Along each edge of a stair carrier's deck runs a rail for lashing goods, 600 a year, welded under three short cross tubes that are 30 mm wide and 380 mm apart. It carries two strap-loop plates, 90 mm long and 54 mm high, on its outer face, centred 33 mm ahead of the rear cross tube and 39 mm behind the front one, and each loop may be pulled with 2.5 kN up to 29 mm outside that face. With the deck down, the track's cleats pass 73 mm below the cross tubes, and the open ends are closed with push-in plugs.

The loop plates need a flat face at least 54 mm high, and the track allows less than 73 mm. A tube 60 mm high fits between, with 13 mm left above the cleats. It is 40 mm wide.

Each loop is close to a cross tube, so a pull of 2.5 kN bends the rail by only some 87 N m, about 22 MPa sideways. An upward pull also twists it, which a closed section takes at about 18 MPa. Ordinary S235 with a 1.5 mm wall is enough.

The tube is sawn square to 832 mm. That carries it 34 mm past the rear cross tube's centre and 38 mm past the front one's, so both loop plates lie fully on it. The ends stay open for the plugs, so no vent holes are drilled.

CAD program (build123d, mm):

```python
"""Side tube."""

from build123d import *

SIDE_TUBE = (40, 60, 1.5)
SIDE_U0 = -894
SIDE_U1 = -62


def tube_section(size):
    w, h, wall = size
    with BuildSketch() as sketch:
        RectangleRounded(w, h, 2 * wall)
        RectangleRounded(w - 2 * wall, h - 2 * wall, wall, mode=Mode.SUBTRACT)
    return sketch.sketch


VENT_D = 4
SIDE_L = SIDE_U1 - SIDE_U0
size = SIDE_TUBE
length = SIDE_L
vents = ()
d = VENT_D

with BuildPart() as piece:
    extrude(tube_section(size), length / 2, both=True)
    for z in vents:
        with Locations(Plane((0, -size[1] / 2, z), z_dir=(0, -1, 0))):
            Hole(d / 2, size[2] + 1)

result = piece.part
```
